Closing the side of a track-driven pool robot, this cover also supports the outer end of the drive pulley, in pool water and strong sun. From the robot's mid-plane (x), its centre (y) and the pool floor (z), it meets a ball bearing of 15 mm bore, 9 mm wide, with its outer face at x 192.6, z 146, which brings up to 140 N; 24 mm brush journal heads at y ±172, z 46, ending at x 200.4, which must not slide out; a gear washer at z 80, ending at x 194 round a 21 mm post that ends at x 196; screw bosses at y ±67.5, z 127, x 184 and at y ±134, z 51, x 203; foam floats at y ±83.5, z 51, ending at x 195.4, which must stay on their pegs; a roller shroud, which the cover keeps in place by lying in a hollow of its outer face (x 201), with the hollow's floor at x 195 and in it 14 mm holes round the upper screws' axes and an 18.6 mm hole round the bearing's; and 13 mm wide slots in the chassis floor, whose top is at z 25, at y ±37 and ±110, with their outer edges at x 188. Make 80,000 a year.

One moulding can do the covering and the holding, so every retainer is its own edge or a rib or socket on its inner face. ASA stands the sun. The skin is about 2.3 mm thick with bevelled edges.

The bearing sits on a hollow spigot of 14.85 mm. Its root is 18 mm across, and 140 N at 20 mm gives only about 5 MPa there. Rings stop 0.4 mm short of the journal heads and 0.2 mm short of the gear washer, so they retain without clamping. Ribs stop 0.1 mm short of the floats, and the cover's edge lies on the floor of the shroud's hollow.

Four screws take the load. Four hooks along the lower edge catch in the floor's slots and hold that edge between the screws. Windows in the skin let the cavity form the hooks, so the mould needs no slides.

The model, in FreeCAD:

```python
"""Side panel, as it stands on the right; the left one is the same part turned half round.

Here x is the brief's y, y is its z (height above the pool floor), and z is its x (distance from the mid-plane).
"""

import math
import FreeCAD as App
import Part
from FreeCAD import Vector

WALL, THIN, RIB = 2.5, 2.0, 1.6
DRAFT, LEAST_DRAFT = 1.0, 0.6
PLAY = 0.2  # a side, where mouldings run or slide
LEAD_IN = 0.5
LARGE, MEDIUM = 4.2, 3.5  # thread-forming screws
CLEAR = {LARGE: 4.6, MEDIUM: 3.9}
AXLE_Y, AXLE_Z = 172, 46
ROLLER_Y = 67.5
ROLLER_Z = 127
PULLEY_Z = 146
MODULE, PULLEY_TEETH, GEAR_TEETH = 3, 16, 28  # counts of teeth
GEAR_Z = PULLEY_Z - MODULE * (PULLEY_TEETH + GEAR_TEETH) / 2
FLANGE_OUT = 192.6
BEARING_BORE = 15
BEARING_WIDTH = 9
GEAR_SEAT_D = 21
FLOOR_TOP = 25
ARM_OUT = 197.5
ARM_SCREW, ARM_BOSS_END, POST_BOSS_END = (134, 51), 203, 184
TABS_Y, TAB_WIDTH, TAB_CATCH_X = (-110, -37, 37, 110), 12, 188
PANEL_IN, PANEL_OUT, PANEL_UNDER, PANEL_BEVEL, LOBE_OUT = 195, 210, 19, 17, 204


def slope(degrees):
    return math.tan(math.radians(degrees))


def headings(circles):
    """The direction of the tangent from each circle (u, v, radius) to the next; a negative radius is passed clockwise."""
    pairs = zip(circles, circles[1:] + circles[:1])
    return [math.atan2(b[1] - a[1], b[0] - a[0]) + math.asin((a[2] - b[2]) / math.dist(a[:2], b[:2])) for a, b in pairs]


def touch(circle, heading):
    return Vector(circle[0] + circle[2] * math.sin(heading), circle[1] - circle[2] * math.cos(heading), 0)


def swing(radius, arrives, leaves):
    return (leaves - arrives) % math.tau if radius > 0 else -((arrives - leaves) % math.tau)


def belt(circles):
    """The wire that runs anticlockwise round the circles like a belt."""
    ways, edges = headings(circles), []
    for k, here in enumerate(circles):
        if here[2]:
            turn = swing(here[2], ways[k - 1], ways[k])
            edges.append(Part.Arc(*(touch(here, ways[k - 1] + turn * part) for part in (0, 0.5, 1))).toShape())
        edges.append(Part.LineSegment(touch(here, ways[k]), touch(circles[(k + 1) % len(circles)], ways[k])).toShape())
    return Part.Wire(edges)


def lobes(*circles):
    return lambda inset=0: belt([(u, v, r - inset) for u, v, r in circles])


def mitred(points, inset):
    """For each corner of an anticlockwise polygon: its place after the inset, its mitre, and whether it is convex."""
    result = []
    for before, here, after in zip(points[-1:] + points, points, points[1:] + points[:1]):
        a = Vector(*here, 0) - Vector(*before, 0)
        b = Vector(*after, 0) - Vector(*here, 0)
        a.normalize()
        b.normalize()
        mitre = Vector(-a.y - b.y, a.x + b.x, 0) * (1 / (1 + a.dot(b)))
        result.append((Vector(*here, 0) + mitre * inset, mitre, a.cross(b).z > 0))
    return result


def corners(*points):
    """A polygon through (u, v) or, with a rounded corner, (u, v, radius)."""
    if sum(a[0] * b[1] - a[1] * b[0] for a, b in zip(points, points[1:] + points[:1])) < 0:
        points = points[::-1]

    def outline(inset=0):
        circles = []
        for point, (place, mitre, convex) in zip(points, mitred([p[:2] for p in points], inset)):
            radius = point[2] if len(point) > 2 else 0
            radius = radius and (max(radius - inset, 0.3) if convex else -max(radius + inset, 0.3))
            circles.append((place.x + mitre.x * radius, place.y + mitre.y * radius, radius))
        return belt(circles)

    return outline


def paired(*half):
    """Points on the positive side, followed by their mirror images."""
    return *half, *((-p[0], *p[1:]) for p in reversed(half) if p[0])


def oblong(u0, u1, v0, v1):
    return corners((u0, v0), (u1, v0), (u1, v1), (u0, v1))


def centred(width, height, at=(0, 0)):
    return oblong(at[0] - width / 2, at[0] + width / 2, at[1] - height / 2, at[1] + height / 2)


def stepped(outline, levels):
    """The outline grown through (level, inset) pairs, for drafts and chamfers."""
    return Part.makeLoft([outline(inset).translated(Vector(0, 0, level)) for level, inset in levels], True, True)


def drafted(outline, start, end, draft=DRAFT):
    """An extrusion that has its size at start and narrows toward end."""
    return stepped(outline, ((start, 0), (end, abs(end - start) * slope(draft))))


def peg(d, start, end, at=(0, 0), draft=DRAFT):
    """A round boss or hole that has its size at start and narrows toward end."""
    base, way = Vector(*at, start), Vector(0, 0, math.copysign(1, end - start))
    height = abs(end - start)
    if draft:
        return Part.makeCone(d / 2, d / 2 - height * slope(draft), height, base, way)
    return Part.makeCylinder(d / 2, height, base, way)


def bore(d, start, end, at=(0, 0)):
    return peg(d, start, end, at, draft=0)


def revolved(*points):
    """A profile through (radius, z), revolved about z."""
    section = Part.makePolygon([Vector(r, 0, z) for r, z in points + points[:1]])
    return Part.Face(section).revolve(Vector(0, 0, 0), Vector(0, 0, 1), 360)


def sleeve(outside, inside, start, end, at=(0, 0), draft=LEAST_DRAFT):
    """A ring that has these diameters at start and thins toward end."""
    lean = abs(end - start) * slope(draft)
    ring = revolved((inside / 2, start), (outside / 2, start), (outside / 2 - lean, end), (inside / 2 + lean, end))
    return ring.translated(Vector(*at, 0))


PANEL_OUTLINE = lobes(*paired((AXLE_Y + 4, PANEL_UNDER + 31, 31), (62, 122, -32), (0, PULLEY_Z + 1, 28)))
SIDE_LOBES = corners(*paired((89, 70), (89, 160, 19), (30, 123), (20, 100)))
PANEL_SCREWS = [((way * y, z), *rest) for (y, z), *rest in (((ROLLER_Y, ROLLER_Z), POST_BOSS_END, LOBE_OUT, LARGE), (ARM_SCREW, ARM_BOSS_END, PANEL_OUT, MEDIUM)) for way in (-1, 1)]
PANEL_STEPS = ((PANEL_IN, 0), (PANEL_IN + 6, 0.4), (PANEL_IN + 8.5, 2.2), (PANEL_OUT, PANEL_BEVEL))


def panel_room():
    main = stepped(PANEL_OUTLINE, ((PANEL_IN - 5, THIN + 0.2), (PANEL_IN + 5.3, WALL), (PANEL_IN + 6.6, 3.6), (PANEL_OUT - 2.3, PANEL_BEVEL + 0.5)))
    return main.fuse(stepped(SIDE_LOBES, ((PANEL_IN - 5, THIN + 0.2), (LOBE_OUT - 3.2, WALL), (LOBE_OUT - 2.3, 3.4)))).removeSplitter()


def tab_windows():
    """Openings through which the hooks of the tabs are formed."""
    return [drafted(centred(TAB_WIDTH + 0.4, 3.2, at=(y, FLOOR_TOP - 1.4)), TAB_CATCH_X - PLAY, PANEL_OUT, -LEAST_DRAFT) for y in TABS_Y]


def nose_cuts():
    """Each nose is cut back underneath."""
    return [drafted(oblong(way * 146, way * 182, 10, 27), PANEL_IN - 1, PANEL_OUT, -DRAFT) for way in (-1, 1)]


def make_side_panel():
    inside = stepped(PANEL_OUTLINE, ((PANEL_IN, 1), (PANEL_IN + 6, 1.4), (PANEL_IN + 7.5, 2.8), (PANEL_OUT - 1, PANEL_BEVEL)))
    under = FLOOR_TOP + 0.3
    hook = ((TAB_CATCH_X - 5, under + 0.9), (TAB_CATCH_X - 5, under + 1.6), (PANEL_IN + 9.4, under + 2.2), (PANEL_IN + 9.4, under - 1.2), (TAB_CATCH_X - 1, under - 1.1))

    panel = stepped(PANEL_OUTLINE, PANEL_STEPS)
    panel = panel.fuse(stepped(SIDE_LOBES, ((PANEL_IN, 0), (LOBE_OUT - 2, 0.3), (LOBE_OUT, 2.4)))).removeSplitter()
    panel = panel.cut(panel_room())

    # Ribs, the sockets that keep the brush journals in their notches and the gear washer on its post, and the spigot of the pulley's bearing
    ribs = [drafted(oblong(y - RIB / 2, y + RIB / 2, 10, 120), PANEL_OUT, PANEL_IN + 0.5, LEAST_DRAFT) for y in (-96, -54, 54, 96)]
    ribs += [drafted(oblong(-RIB / 2, RIB / 2, *span), PANEL_OUT, PANEL_IN + 0.5, LEAST_DRAFT) for span in ((GEAR_Z + 12, PULLEY_Z - 8), (PULLEY_Z + 8, PULLEY_Z + 30))]
    ribs += [drafted(oblong(-112, 112, 44, 44 + RIB), PANEL_OUT, PANEL_IN + 4, LEAST_DRAFT)]
    for at in ((-AXLE_Y, AXLE_Z), (AXLE_Y, AXLE_Z)):
        ribs += [sleeve(28.8, 24.6, PANEL_OUT, ARM_OUT + 0.5, at), sleeve(17, 13.4, PANEL_OUT, ARM_OUT + WALL + 0.8, at)]
    panel = panel.fuse([rib.common(inside) for rib in ribs]).removeSplitter()
    panel = panel.fuse(sleeve(GEAR_SEAT_D + 4.6, GEAR_SEAT_D + 0.4, PANEL_OUT - 1.5, FLANGE_OUT + 1.6, (0, GEAR_Z)))
    seat, inner = (BEARING_BORE - 0.15) / 2, FLANGE_OUT - BEARING_WIDTH
    spigot = revolved((5.8, inner), (seat - LEAD_IN, inner), (seat, inner + 1), (seat, FLANGE_OUT), (9, FLANGE_OUT), (9.2, PANEL_OUT - 1.5), (5.5, PANEL_OUT - 1.5))
    panel = panel.fuse(spigot.translated(Vector(0, PULLEY_Z, 0)))

    panel = panel.fuse([peg(13.6, face - 1, seat_x, at, draft=LEAST_DRAFT) for at, seat_x, face, _ in PANEL_SCREWS]).removeSplitter()
    panel = panel.cut([peg(9.4, face, seat_x + WALL, at, draft=LEAST_DRAFT) for at, seat_x, face, _ in PANEL_SCREWS])
    panel = panel.cut([bore(CLEAR[size], seat_x, face, at) for at, seat_x, face, size in PANEL_SCREWS])

    tabs = []
    for y in TABS_Y:
        section = Part.makePolygon([Vector(y - TAB_WIDTH / 2, v, u) for u, v in hook + hook[:1]])
        tab = Part.Face(section).extrude(Vector(TAB_WIDTH, 0, 0))
        tabs.append(tab.common(drafted(centred(TAB_WIDTH, 60, at=(y, under)), PANEL_IN + 10, 170, LEAST_DRAFT)))
    panel = panel.fuse(tabs).removeSplitter()
    return panel.cut(tab_windows() + nose_cuts()).removeSplitter()


result = make_side_panel()
Part.show(result)
```
